Job: drive the output wheel of a 1.47 N m steering servo. This pinion has the highest tooth load in the train, 0.59 N m at stall, at up to 180 rpm.

It runs on a fixed, hardened pin, 1.5 mm across. Heights are from the case seam, in mm:
- Output wheel: hardened steel, 40 teeth, module 0.4, 20 degrees, shift -0.3, thinned 0.04; 11 from the pin, z 2.2 to 5.6. The ratio must be 40:15.
- A steel wheel, 1.9 thick, sits on the pinion from z 6 to 7.9 and drives it. Its hole will be cut to suit yours.
- Ends: another pinion stops at z 2.35 below, and a bush starts at z 8.1 above.
- A turning sleeve, 9.5 across, stands 9 from the pin.

Greased for life; 100,000 a year.

Fifteen teeth of module 0.4 follow from the ratio, with a shift of +0.3 to match the wheel's -0.3 at 11 mm centres.

At stall the teeth carry 0.59 N m / 3 mm = 197 N, before losses, over 3.2 mm of shared face. That is 154 MPa before the form factor, and several hundred with it. Hence case-hardening steel 16MnCr5, turned, hobbed and hardened: hard flanks on a tough core.

The bore is 1.54 mm, which leaves 0.04 mm on the pin. The pinion runs from z 2.4 to 8.0, so the gear is guided along 5.6 mm and can tip by only 0.4 degrees under its two offset tooth loads.

From z 6 up, the same teeth are turned down from 7.04 to 6.2 mm. The full teeth below make a shoulder for the wheel, and the shortened ones serve as a spline. Fifteen flanks, 0.48 mm high and 1.9 mm long, carry the torque at about 15 MPa. A small chamfer leads them into the wheel's hole.

CAD program (build123d, mm):

```python
"""Third pinion."""

import math
from build123d import *

THIRD_PINION = (0.4, 15, 0.3, 0.015)
PRESSURE_ANGLE = 20
TOPPING = 0.15  # modules off the diameter of pinions under 12 teeth, to leave a land at the tip
THIRD_WHEEL_Z = (6, 7.9)
THIRD_PINION_Z = (2.4, 8)
THIRD_STUB = 6.2
SMALL_CHAMFER = 0.1
GEAR_BORE = 1.54


def tip_d(gear):
    module, count, shift, _ = gear
    return module * (count + 2 + 2 * shift - (TOPPING if count < 12 else 0))


def root_d(gear):
    module, count, shift, _ = gear
    return module * (count - 2.5 + 2 * shift)


def teeth(gear, outside=None):
    """A spur gear's section with a tooth on +x; outside cuts the teeth short. Each flank is one arc through three points of its involute"""
    module, count, shift, backlash = gear
    alpha = math.radians(PRESSURE_ANGLE)
    base, root, tip = module * count / 2 * math.cos(alpha), root_d(gear) / 2, (outside or tip_d(gear)) / 2
    involute = lambda a: math.tan(a) - a
    at_base = (math.pi / 2 + 2 * shift * math.tan(alpha) - backlash / module) / count + involute(alpha)
    half = lambda r: at_base - involute(math.acos(min(base / r, 1)))
    polar = lambda r, a: (r * math.cos(a), r * math.sin(a), 0)
    start, pitch = max(base, root), 2 * math.pi / count
    edges = []
    for a in (k * pitch for k in range(count)):
        for side in (-1, 1):
            edges.append(Edge.make_three_point_arc(*(polar(r, a + side * half(r)) for r in (start, (start + tip) / 2, tip))))
            if start > root:
                edges.append(Edge.make_line(polar(root, a + side * at_base), polar(start, a + side * at_base)))
        edges.append(Edge.make_three_point_arc(*(polar(tip, a + side * half(tip)) for side in (-1, 0, 1))))
        edges.append(Edge.make_three_point_arc(polar(root, a + half(root)), polar(root, a + pitch / 2), polar(root, a + pitch - half(root))))
    face = Face(Wire.combine(edges)[0])
    return face if face.normal_at().Z > 0 else -face


def turned(profile):
    """The half section of a turned piece, from (diameter, z) points."""
    with BuildSketch(Plane.XZ, mode=Mode.PRIVATE) as section:
        with BuildLine():
            Polyline([(d / 2, z) for d, z in profile], close=True)
        make_face()
    return section.sketch


def pinion_profile(gear, span, stub_d, shoulder_z, stub_up):
    """(diameter, z) from the toothed end to the end of the stub, round the outside."""
    far, near = span if stub_up else span[::-1]
    c = SMALL_CHAMFER if stub_up else -SMALL_CHAMFER
    tip = tip_d(gear)
    return [(tip - 2 * SMALL_CHAMFER, far), (tip, far + c), (tip, shoulder_z), (stub_d, shoulder_z), (stub_d, near - 1.5 * c), (stub_d - 3 * SMALL_CHAMFER, near)]


gear = THIRD_PINION
span = THIRD_PINION_Z
stub_d = THIRD_STUB
shoulder_z = THIRD_WHEEL_Z[0]
stub_up = True

outline = pinion_profile(gear, span, stub_d, shoulder_z, stub_up)
with BuildPart() as part:
    revolve(turned([(GEAR_BORE, outline[0][1]), *outline, (GEAR_BORE, outline[-1][1])]), Axis.Z)
    extrude(Pos(0, 0, span[0]) * teeth(gear, tip_d(gear) + 0.01), span[1] - span[0], mode=Mode.INTERSECT)

result = part.part
```
